A motor's front bearing sits in a bored boss and must not move when the shaft is pushed to the rear. This part holds its outer ring from behind. Datum: shaft axis and the outer ring's rear face.

- Outer ring: 19 mm outside; its flat face reaches from 16.4 to 18.4 mm diameter. The seal and inner ring inside that must stay free.
- The ring stands 0.15 mm proud of the boss, which is 23 mm across.
- Two M2 screws come through the boss from the front at (0, ±11.5) and end 2.25 mm behind the datum. There is no access for nuts.
- Thrust on the ring: 54 N to the rear.
- Free room: 2.5 mm behind the datum, out to 17 mm radius.
- Dry inside, damp air possible; 100,000 a year.

With no way in for nuts, the plate itself takes the threads. I make it 2 mm thick, which gives M2 five pitches and fits the 2.5 mm of room.

It is a flat ring of DC01 steel, blanked in one die, then tapped and zinc plated. The 16.5 mm bore bears only on the outer ring and leaves the seal free. The outside follows the 23 mm boss, and two ears of 3 mm radius surround the screws. Fillets of 1 mm join ears and ring.

The bearing stands 0.15 mm proud, so the plate meets it before the boss and clamps it. A bearing of this size may be 0.12 mm narrower than nominal, which leaves 0.03 mm. The bearing's seat in the boss must therefore be bored no more than 0.03 mm too deep; a general tolerance of ±0.1 mm would let the ring go loose.

Thrust puts 27 N on each screw. Across the ring's two narrow sides that bends 27 × 6 = 162 N mm over 4.3 mm³, or 37 MPa, low for this steel.

Tightening bends the plate more, as nothing backs the ears. At 0.06 N m, over any drag in the thread, an M2 screw pulls about 0.06 / (0.2 × 0.002) = 150 N. The plate then bears on the outer ring beside the ears, at 9.2 mm radius: 150 × (11.5 − 9.2) = 345 N mm, or 80 MPa. With the thrust that makes 117 MPa at most, and DC01 may yield from 140. So the screws are tightened to 0.06 N m and no more; together they still clamp the ring with 300 N against the 54 N of thrust.

The model, in FreeCAD:

```python
"""Bearing retainer."""

import FreeCAD as App
import Part
from FreeCAD import Vector
import math

FRONT_BOSS_D = 23
RETAINER_R = 11.5
RETAINER_SCREWS = [(0, RETAINER_R), (0, -RETAINER_R)]
RETAINER_T, RETAINER_BORE, RETAINER_EAR_R = 2, 16.5, 3
FILLET_R = 1

# Fillet between the disc and an ear, in the +x +y quarter
disc_r = FRONT_BOSS_D / 2
ear = Vector(0, RETAINER_R, 0)
to_disc = disc_r + FILLET_R
to_ear = RETAINER_EAR_R + FILLET_R
cy = (to_disc**2 - to_ear**2 + RETAINER_R**2) / (2 * RETAINER_R)
center = Vector(math.sqrt(to_disc**2 - cy**2), cy, 0)
on_disc = center * (disc_r / to_disc)
on_ear = ear + (center - ear) * (RETAINER_EAR_R / to_ear)
toward_corner = (on_disc - center) + (on_ear - center)
middle = center + toward_corner * (FILLET_R / toward_corner.Length)
ear_top = RETAINER_R + RETAINER_EAR_R


def flip(p, sx, sy):
    return Vector(sx * p.x, sy * p.y, 0)


def arc(a, b, c):
    return Part.Arc(a, b, c).toShape()


def fillet(sx, sy):
    return arc(flip(on_disc, sx, sy), flip(middle, sx, sy), flip(on_ear, sx, sy))


outline = Part.Wire([
    arc(flip(on_disc, 1, -1), Vector(disc_r, 0, 0), on_disc),
    fillet(1, 1),
    arc(on_ear, Vector(0, ear_top, 0), flip(on_ear, -1, 1)),
    fillet(-1, 1),
    arc(flip(on_disc, -1, 1), Vector(-disc_r, 0, 0), flip(on_disc, -1, -1)),
    fillet(-1, -1),
    arc(flip(on_ear, -1, -1), Vector(0, -ear_top, 0), flip(on_ear, 1, -1)),
    fillet(1, -1),
])
part = Part.Face(outline).extrude(Vector(0, 0, RETAINER_T))

part = part.cut(Part.makeCylinder(RETAINER_BORE / 2, RETAINER_T + 2, Vector(0, 0, -1)))
for x, y in RETAINER_SCREWS:
    part = part.cut(Part.makeCylinder(2 / 2, RETAINER_T + 2, Vector(x, y, -1)))

result = part
Part.show(result)
```
